In a robot joint this plate separates the motor from the greased gear and carries the front end of the motor shaft. Take the gear's seat as z = 0, with the motor at +z. The housing has a bore of 141.4 mm and a ledge at z = 3, inside which the motor's bore of 100 mm begins. The gear's rim bears at z = 0, held by twelve M5 screws on a 132 mm circle that pass into the housing. It has a 113 mm H6 recess, 2.2 mm deep, whose floor flexes in use. An 80 mm hole in that floor is free round the shaft down to z = −28.

The shaft is 30 mm. Its bearing, 30 × 42 × 7 mm, ends at z = 5, and a 30 × 37 × 4 mm shaft seal belongs on the gear's side of it. The motor's windings begin at z = 6.5. The gear must run true to the shaft and can pull it with about 260 N; another bearing takes the push. 6,000 a year.

What matters here is that bearing and gear share one axis. The plate is turned from 6061 aluminium, and its rim, bearing seat and gear spigot are cut in one chucking.

The rim is 3 mm thick and 0.04 mm tight in the housing. The gear's own twelve screws pass through it and clamp it on the ledge, so it needs none itself. A spigot of 112.99 mm centres the gear with 0.01 mm of play at the least. H6 lets the recess be 0.022 mm larger, so the play can reach 0.032 mm and the gear can sit 0.016 mm off the axis. The spigot stands only 1.4 mm high, which leaves 0.8 mm to the flexing floor.

Toward the motor the middle thickens to z = 5, 1.5 mm short of the windings. The 42 mm seat ends on a shoulder down to 37 mm. Between the chamfers, a ring of about 220 mm² takes the 260 N at 1.2 MPa. Behind it a hub of 48 mm reaches to z = −8.5 and holds the seal, 1 mm clear of the bearing.

The part in CadQuery (millimetres):

```python
"""Large bearing plate. Parts motor from gear and carries front bearing and lip seal. Its rim is tight in the housing, and the gear's screws clamp it at z = 0;
its spigot centres the gear on the wave generator and stands clear of the flexing diaphragm"""

from math import ceil
import cadquery as cq

CLEARANCE = {3: 3.4, 4: 4.5, 5: 5.5, 6: 6.6, 8: 8.5}
LEAD_IN = 0.4
PRESS = 0.04
GEAR_SCREWS = 12
BEARING_WIDTH, SEAL_WIDTH, PLATE = 7, 4, 5
PLATE_RIM, PLATE_STEP = 3, (0.3, 0.8)  # the bearing plate's clamped rim, and the taper from the gear's seat into its tight one
GEAR_PILOT = 1.4
PILOT_PLAY = 0.01
SEAL_SEAT = {18: 26, 20: 28, 22: 30, 25: 33, 26: 34, 30: 37}  # narrow shaft seals, series G: shaft and seat

gear_r, roller_r = 71, 55.5
gear_thread, gear_bolt_r = 5, 66
stator_r = 50
journal_r, bearing_r = 15, 21

plate_r = gear_r - PLATE_STEP[0]
plate_hub_r = bearing_r + 3
o_ring_r = ceil(roller_r + 2)
gear_pilot_r = o_ring_r - 1.5
motor_seal_r = SEAL_SEAT[2 * journal_r] / 2


def half_section(*corners):
    """The outline of a turned piece through (r, z) corners; a third number chamfers that corner."""
    points = []
    for before, corner, after in zip(corners[-1:] + corners[:-1], corners, corners[1:] + corners[:1]):
        here = cq.Vector(*corner[:2])
        points += [here + (cq.Vector(*p[:2]) - here).normalized() * corner[2] for p in (before, after)] if corner[2:] else [here]
    return cq.Workplane("XZ").polyline([(p.x, p.y) for p in points]).close()


r, bearing, seal_r, hub_r = plate_r + PRESS / 2, PLATE - BEARING_WIDTH, motor_seal_r, plate_hub_r
seal, pilot_r = bearing - 1 - SEAL_WIDTH, gear_pilot_r - PILOT_PLAY / 2
plate = half_section(
    (journal_r + 1, seal - 1.5), (hub_r, seal - 1.5, 1), (hub_r, -GEAR_PILOT), (pilot_r, -GEAR_PILOT, 0.3), (pilot_r, 0), (r, 0),
    (r, PLATE_RIM, LEAD_IN), (stator_r - 1, PLATE_RIM), (stator_r - 1, PLATE, 1), (bearing_r, PLATE, LEAD_IN),
    (bearing_r, bearing), (seal_r, bearing, LEAD_IN), (seal_r, seal), (journal_r + 1, seal)).revolve(360, (0, 0, 0), (0, 1, 0))
screw_holes = (
    cq.Workplane("XY")
    .polarArray(gear_bolt_r, 180 / GEAR_SCREWS, 360, GEAR_SCREWS)
    .circle(CLEARANCE[gear_thread] / 2)
    .extrude(PLATE_RIM)
)

result = plate.cut(screw_holes)
```
